We need a wall between two battery bays and the live terminals behind them, so that a hand in an empty bay meets only finger-safe sockets. Measure x from the case centre, y from the front of the grilles and z from the underside.

The case is 428.2 wide inside, from z 1.2 to the lid at z 128.8. The wall's front face must be at y 578, where the sockets seat. The bays end at y 571.2, and folded pack handles reach y 577.5.

Two sockets, bodies 21 × 35 high, enter from the front at x −26.7 and 178.7, z 29.9. Each has M3 ears 17 to either side. On the rear, a DIN rail takes M4 screws at x −135 and −45, z 66, and carries 0.45 kg with its fittings. The packs stop on the bays, so the wall takes only plugging forces. Make 2,000 a year.

The wall has to close the whole section of the case and stay flat under plugging. A sheet with a flange on every edge does both: 1.21 mm galvanised steel, punched, bent, welded to the base and coated with it.

The four flanges are 16 wide and turn rearward. Turned forward, the floor flange would run into the bays, which end only 6.8 mm in front. The top flange lies under the lid. Reliefs of 3.5 at the corners let the flanges bend without tearing.

The socket windows are 21.3 × 35.3, a 0.15 mm gap all round. Their ears screw into M3 collars drawn to the rear, away from the packs. The rail's M4 threads are clinch nuts in 5.4 holes. These stand 2 in front of the wall, and the rods of the folded handles pass about 1 beside them.

The model, in CadQuery:

```python
"""Bulkhead."""

import cadquery as cq

W = 433
H = 130
T, R, FLANGE, NOTCH = 1.21, 1.2, 16, 3.5  # 18 gauge steel, bend radius, flange, corner relief
IN = W / 2 - 2 * T
TOP = H - T
COLLAR = 1.2
CLINCH = {3: (4.2, 6.3, 1.5), 4: (5.4, 7.9, 2), 5: (6.4, 8.7, 2)}  # self-clinching nuts: hole, body and height
RECESS = (-166.5, 66)
BAY = 203
TRAY_L = 528
TRAY_Y = 42
PLUG_AT = (76, 27.5)
SOCKET_BODY = (21, 35, 26)
SOCKET_EARS = [(-17, 0), (17, 0)]
BULKHEAD_Y = TRAY_Y + TRAY_L + 8
RAIL_SCREW_X = (-135, -45)

BAY_X = BAY / 2 + T
bay_sockets = [(s * BAY_X + PLUG_AT[0], 2 * T + PLUG_AT[1]) for s in (-1, 1)]
socket_screws = [(x + dx, z + dz) for x, z in bay_sockets for dx, dz in SOCKET_EARS]
rail_screws = [(x, RECESS[1]) for x in RAIL_SCREW_X]


def block(width, height, inset, bends, r):
    """A block from inset behind the outer face to the flange tips, rounded at the bends."""
    return (
        cq.Workplane("XY", origin=(0, BULKHEAD_Y + inset, (T + TOP) / 2))
        .box(width, FLANGE - inset, height, centered=(True, False, True))
        .edges(bends)
        .fillet(r)
    )


# web with its side flanges
width, height = 2 * IN, TOP - T - 2 * NOTCH
sides = block(width, height, 0, "|Z and <Y", R + T).cut(
    block(width - 2 * T, height, T, "|Z and <Y", R)
)

# web with its floor flange and the lip under the lid
width, height = 2 * (IN - NOTCH), TOP - T
floor_and_lip = block(width, height, 0, "|X and <Y", R + T).cut(
    block(width, height - 2 * T, T, "|X and <Y", R)
)

wall = sides.union(floor_and_lip)

outer = cq.Workplane("XZ", origin=(0, BULKHEAD_Y, 0))
inner = cq.Workplane("XZ", origin=(0, BULKHEAD_Y + T, 0))

# socket windows
wall = wall.cut(
    outer.pushPoints(bay_sockets)
    .rect(SOCKET_BODY[0] + 0.3, SOCKET_BODY[1] + 0.3)
    .extrude(-FLANGE)
)

# collars tapped M3 for the socket screws
wall = wall.union(inner.pushPoints(socket_screws).circle((3 + T) / 2).extrude(-COLLAR))
wall = wall.cut(outer.pushPoints(socket_screws).circle(3 / 2).extrude(-FLANGE))

# rail screw holes
wall = wall.cut(outer.pushPoints(rail_screws).circle(CLINCH[4][0] / 2).extrude(-FLANGE))

result = wall
```
